We need the part that carries a tilting camera under a quadcopter's nose. Camera and bracket together weigh about 12 g. Datum: the middle of the tilt axis; x sideways, y back, z up, in mm.

- Camera: 23.4 wide, with 7 mm shoulders round the axis out to x ±12.2; its back sweeps a 7.7 radius. It turns 90° on 5 mm trunnions that end at x ±13.7.
- Lower bearing halves meet this part at z 0. Each has two 3.2 mm bosses, 0.7 proud, at x ±15.7, y ±4.1, for 1.4 mm screws.
- Left (+x): a 4 mm silicone sleeve on the drive shaft, x 15.3 to 17.7, must be squeezed so that it slips near 15 mN m.
- Right: two leads, 1.1 and 0.5 thick, leave the hollow trunnion with plugs already on. A dog, 1.2 thick, 3.6 out from the axis, must end the tilt at 90°.
- Above: four rubber mounts with 2.8 necks, 1.1 long, and below them 4 mm heads, 0.9 thick, at x ±7.5, y 0.2 and 9.2, seated at z 10. The deck is at z 13.8.

Volume is 100,000 a year; no side slides.

Two hollow cheeks under one roof make a light, stiff frame in a single ABS moulding with 1.1 mm walls. The cheeks begin at x ±12.4, 0.7 mm clear of the camera's sides and 0.2 mm clear of its shoulders; the cheeks' draft narrows this last gap to 0.14 mm at the shoulders' top. The roof's underside lies at z 8.9, 1.2 mm above the camera's sweep; the mounts' heads take 0.9 mm of that and leave 0.3 mm.

Splitting the bearings at the axis lets the camera drop in, and everything then draws along z without slides. The trunnions get 5.2 mm half bores. Recesses 0.7 mm deep take the lower halves' bosses and line the two up.

On the left a 3.7 mm half seat squeezes the 4 mm sleeve. Slip torque depends on that squeeze and has to be tested. A solid block over this seat, 3.7 x 5.6 mm and up to 8 mm high, among 1.1 mm walls, would sink, cool slowly and upset the seat's size. So it is cored from above down to z 3, over x 16.4 to 17.8 and y -1.7 to 1.7 at the core's floor, which leaves 0.9 to 1.15 mm round the core and 1.15 mm over the seat; above the drum the core also opens to the front. On the right, a recess gives the dog its quarter turn and ends it. It takes away the half bore behind y -1.2; the 62° of arc left at the front and the whole lower half still hold the trunnion. An open slit beside it lets the leads be laid in with their plugs on.

The rubber mounts snap in sideways from the roof's edges, through 2.2 mm throats into 2.8 mm holes.

CAD program (build123d, mm):

```python
"""Camera bracket."""

import functools
import math
from build123d import *

WALL = 1.1
LEAN = math.tan(math.radians(1))  # usual draft
LEAN_BAY = math.tan(math.radians(0.6))  # draft inside the cheeks
SIDES = (1, -1)
SMALL_CLEAR = 1.6
SMALL_WELL = 3.0
SMALL_BOSS = 3.2
NEST, NEST_PLAY = 0.7, 0.1  # each boss ends in a recess of the piece that is screwed to it, which locates the two
TRUNNION_D = 5
TRUNNION_X = 13.7
CHEEK_X, CHEEK_R, CHEEK_EDGE = (12.4, 19), 6.7, 0.7
CHEEK_SCREW_Y = 4.1
SPLIT_SEAT = 1.7  # height of the screw heads' seats above the split
CLUTCH_X = (15.3, 17.7)
CLUTCH_SEAT = 3.7
CLUTCH_CORE, CLUTCH_CORE_Z = (16.4, 17.8, -1.7, 1.7), 3  # hollows the block over the clutch's seat from above, so that it doesn't sink; plan and height of the core's floor
DOG_R, DOG_T = 3.8, 1.2  # reach of the dog's corner from the axis, and its thickness; its recess here ends the tilt at 90 degrees
BRACKET_TOP, BRACKET_Y, ROOF_FRONT = 10, (-1.5, 12.2), -2.6
LEAD_SLIT = (-17.3, -11, -0.2, 1.4)  # the camera's leads are laid into it from the front, with their plugs on
DAMPERS = [(7.5, 0.2), (7.5, 9.2)]
DAMPER_NECK = 2.8
DAMPER_THROAT = 2.2


def oblong(x0, x1, y0, y1, r=0):
    return [(x0, y0, r), (x1, y0, r), (x1, y1, r), (x0, y1, r)]


def outline(corners, inset=0, plane=Plane.XY):
    """A closed wire through corners (x, y, radius), moved inward by inset."""
    spots = [Vector(c[0], c[1]) for c in corners]
    hand = math.copysign(1, sum(a.cross(b).Z for a, b in zip(spots, spots[1:] + spots[:1])))
    bends = []
    for k, here in enumerate(spots):
        come, go = (here - spots[k - 1]).normalized(), (spots[(k + 1) % len(spots)] - here).normalized()
        turn = math.atan2(come.cross(go).Z, come.dot(go))
        left = Vector(0, 0, 1).cross(come + go).normalized()
        tip = here + left * (hand * inset / math.cos(turn / 2))
        radius = corners[k][2] if len(corners[k]) > 2 else 0
        if radius:
            radius = max(radius - inset * hand * math.copysign(1, turn), 0.15)
        run = radius * abs(math.tan(turn / 2))
        bends.append((tip - come * run, tip + left * math.copysign(radius / math.cos(turn / 2) - radius, turn), tip + go * run, radius))
    edges = []
    for bend, following in zip(bends, bends[1:] + bends[:1]):
        if bend[3]:
            edges.append(Edge.make_three_point_arc(*bend[:3]))
        edges.append(Edge.make_line(bend[2], following[0]))
    return plane * Wire(edges)


def prism(corners, start, end, inset=0, lean=0, plane=Plane.XY):
    """The plan drawn from start to end along the plane's normal; it narrows toward the end by lean."""
    first = outline(corners, inset, plane.offset(start))
    if not lean:
        return Solid.extrude(Face(first), plane.z_dir * (end - start))
    return Solid.make_loft([first, outline(corners, inset + lean * abs(end - start), plane.offset(end))], ruled=True)


FRONTAL = Plane((0, 0, 0), x_dir=(1, 0, 0), z_dir=(0, -1, 0))


def along(profile, y0, y1, inset=0, lean=0):
    """A front profile (x, z) drawn from y0 to y1."""
    return prism(profile, -y0, -y1, inset, lean, FRONTAL)


def peg(x, y, start, end, d, lean=0, plane=Plane.XY):
    """A round boss or hole, d across at its start, narrowing toward its end by lean."""
    seat = Plane(plane.from_local_coords((x, y, start)), z_dir=plane.z_dir * math.copysign(1, end - start))
    length = abs(end - start)
    return Solid.make_cone(d / 2, d / 2 - lean * length, length, seat) if lean else Solid.make_cylinder(d / 2, length, seat)


def bore(x, y, mouth, end, d, lean=0, lead=0.3):
    """A hole with a lead-in at its mouth."""
    way = math.copysign(1, end - mouth)
    return peg(x, y, mouth, end, d, lean).fuse(peg(x, y, mouth - way * 0.1, mouth + way * (lead + 0.1), d + 2 * lead + 0.2, 1))


def nest(x, y, floor, way, boss, play=NEST_PLAY):
    """The recess for the end of a screw boss; it opens upward (1) or downward (-1)."""
    return bore(x, y, floor + way * NEST, floor, boss + play, lead=0.2)


def slot(centre, angle, length, width, start, end, lean=0):
    """A bar from the centre outward."""
    bar = prism(oblong(0, length, -width / 2, width / 2), start, end, 0, lean)
    return bar.moved(Pos(*centre) * Rot(0, 0, angle))


def block(x0, x1, y0, y1, z0, z1):
    (x0, x1), (y0, y1), (z0, z1) = sorted((x0, x1)), sorted((y0, y1)), sorted((z0, z1))
    return Solid.make_box(x1 - x0, y1 - y0, z1 - z0, Plane((x0, y0, z0)))


def pair(*solids):
    """Features of the +x side, and their mirror images."""
    return [*solids, *(s.mirror(Plane.YZ) for s in solids)]


def cut(*solids):
    for solid in solids:
        add(solid, mode=Mode.SUBTRACT)


def join(*solids):
    for solid in solids:
        add(solid)


def keep(solid):
    add(solid, mode=Mode.INTERSECT)


def cheek(inset):
    """A drum about the tilt axis, whose faces lean in from the split."""
    with BuildPart() as form:
        add(peg(0, 0, CHEEK_X[0] - 1, CHEEK_X[1] + 1, 2 * (CHEEK_R - inset), plane=Plane.YZ))
        keep(along(cheek_lean(inset), -20, 20, inset))
        if not inset:
            fillet(form.edges().filter_by(GeomType.LINE, reverse=True).filter_by(lambda e: e.center().X > CHEEK_X[1] - 1), CHEEK_EDGE)
    return form.part


def cheek_lean(hollow):
    """The room between the cheeks opens downward, and their hollows toward the split."""
    inner, outer = CHEEK_X
    upper = [(inner + 12 * LEAN_BAY, 12), (inner, 0)] if hollow else [(inner - 12 * LEAN, 12)]
    return [(inner + 12 * LEAN, -12), (outer - 12 * LEAN, -12), (outer, 0), (outer - 12 * LEAN, 12), *upper]


def bracket_form(inset):
    """The two cheeks' upper halves with the arms that rise behind them, under one roof."""
    y0, y1 = BRACKET_Y
    side = [(y0, -2, 0), (y1, -2, 0), (y1 - 0.25, BRACKET_TOP, 1.5), (y0 + 0.25, BRACKET_TOP, 1.5)]
    arms = prism(side, -30, 30, inset, plane=Plane.YZ)
    with BuildPart() as form:
        join(*pair(cheek(inset), arms & along(cheek_lean(inset), -20, 20, inset)))
        if not inset:
            add(arms & block(-CHEEK_X[0] - 0.6, CHEEK_X[0] + 0.6, -20, 20, BRACKET_TOP - WALL, 20))
            add(prism(oblong(LEAD_SLIT[1], -LEAD_SLIT[1], ROOF_FRONT, y1 - 0.2, 1), BRACKET_TOP - WALL, BRACKET_TOP))  # seats the dampers
    return form.part


def cheek_screws():
    return [(sum(CHEEK_X) / 2, way * CHEEK_SCREW_Y) for way in SIDES]


def clutch_saddle(way):
    """Half of the seat that squeezes the clutch's sleeve, above (1) or below (-1) the split."""
    return prism(oblong(CLUTCH_X[0], CHEEK_X[1], -2.8, 2.8), 0, way * 12, 0, -LEAN_BAY)


def clutch_seat():
    return peg(0, 0, CLUTCH_X[0] - 0.6, CLUTCH_X[1] + 0.3, CLUTCH_SEAT, plane=Plane.YZ)


@functools.cache
def make_bracket():
    with BuildPart() as bracket:
        add(bracket_form(0))
        cut(bracket_form(WALL), block(-30, 30, -30, 30, -20, 0))
        add(clutch_saddle(1) & bracket_form(WALL / 2))
        for spot in cheek_screws():
            join(*pair(peg(*spot, 0, 12, SMALL_WELL + 1.6, -LEAN_BAY) & bracket_form(WALL / 2)))
            cut(*pair(peg(*spot, SPLIT_SEAT, 13, SMALL_WELL - 0.1, -LEAN_BAY), peg(*spot, -1, 2, SMALL_CLEAR), nest(*spot, NEST, -1, SMALL_BOSS)))
        cut(clutch_seat(), peg(0, 0, -TRUNNION_X - 0.3, TRUNNION_X + 0.3, TRUNNION_D + 0.2, plane=Plane.YZ))
        cut(prism(oblong(*CLUTCH_CORE), CLUTCH_CORE_Z, 13, 0, -LEAN_BAY))
        cut(peg(0, 0, -CHEEK_X[0] + 1, -TRUNNION_X + 0.15, 2 * DOG_R + 0.4, plane=Plane.YZ) & block(-20, 0, -DOG_T, 5, -1, 5))  # the dog's quarter turn
        x0, x1, y0, y1 = LEAD_SLIT
        cut(prism([(x0, y0), (0.2 - CHEEK_X[0], y0), (0.2 - CHEEK_X[0], ROOF_FRONT - 1), (x1 + 0.2, ROOF_FRONT - 1), (x1 + 0.2, y1), (x0, y1)], 13, 0, 0.1, -LEAN_BAY))
        for spot, heading in zip(DAMPERS, (-90, 90)):  # each damper's neck snaps in from the roof's edge
            cut(*pair(peg(*spot, 8, 13, DAMPER_NECK), slot(spot, heading, 4, DAMPER_THROAT, 8, 13)))
    return bracket.part


result = make_bracket()
```
